A fingertip presses this part into the end of a fidget pad to work a small click switch behind it. Distances run along its axis from the inner face of the pad's end wall: the wall's outer face is 2.85 mm out, and the bore through it is 8.8 mm across and split lengthways between two shells. Both the switch's key and a stop face on either side of it are 1.85 mm in; the opening for the key is 6.6 mm wide. The switch returns with 1.5 N, trips at 0.5 mm and is damaged beyond 1.1 mm, while a finger may push with 50 N. The part must never come out of the bore; 200,000 are made a year.

The switch must trip every time, yet never feel the finger's full force. A collar does both jobs. It is 1 mm thick and 10.6 mm across, wider than the bore by 0.9 mm a side, so it cannot come out. It lands on the stop face after 0.8 mm, which is 0.3 mm past the trip point and 0.3 mm before the switch bottoms.

The split bore lets the collar be laid in from the side, so the part is one ABS moulding with no clip.

The shank is 8.4 mm across, with 0.2 mm a side in the bore, and stands 3.4 mm proud. Its outer edge is rounded to 1.1 mm for the finger. From behind it is cored, which leaves walls of about 1.4 mm and a 1.8 mm face. A pin 2.4 mm across runs down the core and reaches 0.8 mm past the collar to the switch's key. The pin is thicker than the face it stands on, so a shallow sink mark is likely in the middle of the face; the click does not suffer from it.

The model, in CadQuery:

```python
"""Plunger. Z points out toward the finger, from the collar's back face, which rests 1.05 mm in from the end wall's inner face.

COLLAR_X and SWITCH_X count from the middle of the pad, 51.5 mm from the wall's outer face.
"""

import cadquery as cq

LENGTH = 103
RIB_DRAFT = 0.6
PLUNGER_D, PLUNGER_PROUD = 8.4, 3.4
COLLAR_X, COLLAR_D, COLLAR_T, PLUNGER_TRAVEL, OVERTRAVEL = 48.6, 10.6, 1, 0.8, 0.3
SWITCH_X = 44.2
SWITCH = (3, 8.6, 4.8)
SWITCH_KEY = (PLUNGER_TRAVEL + OVERTRAVEL, 2.4, 1.2)

top = COLLAR_T + LENGTH / 2 + PLUNGER_PROUD - COLLAR_X
reach = SWITCH_X + SWITCH[0] / 2 + SWITCH_KEY[0] - COLLAR_X + COLLAR_T

collar = cq.Workplane("XY").circle(COLLAR_D / 2).extrude(COLLAR_T)
button = (
    cq.Workplane("XY")
    .workplane(offset=COLLAR_T)
    .circle(PLUNGER_D / 2)
    .extrude(top - COLLAR_T, taper=RIB_DRAFT)
    .edges(">Z")
    .fillet(1.1)
)
bore = (
    cq.Workplane("XY")
    .circle(PLUNGER_D / 2 - 1.4)
    .extrude(top - 1.8, taper=RIB_DRAFT)
)
# pin that trips the switch
pin = (
    cq.Workplane("XY", origin=(0, 0, top - 1.8))
    .workplane(invert=True)
    .circle(1.2)
    .extrude(top - 1.8 - reach, taper=RIB_DRAFT)
)

result = collar.union(button).cut(bore).union(pin)
```
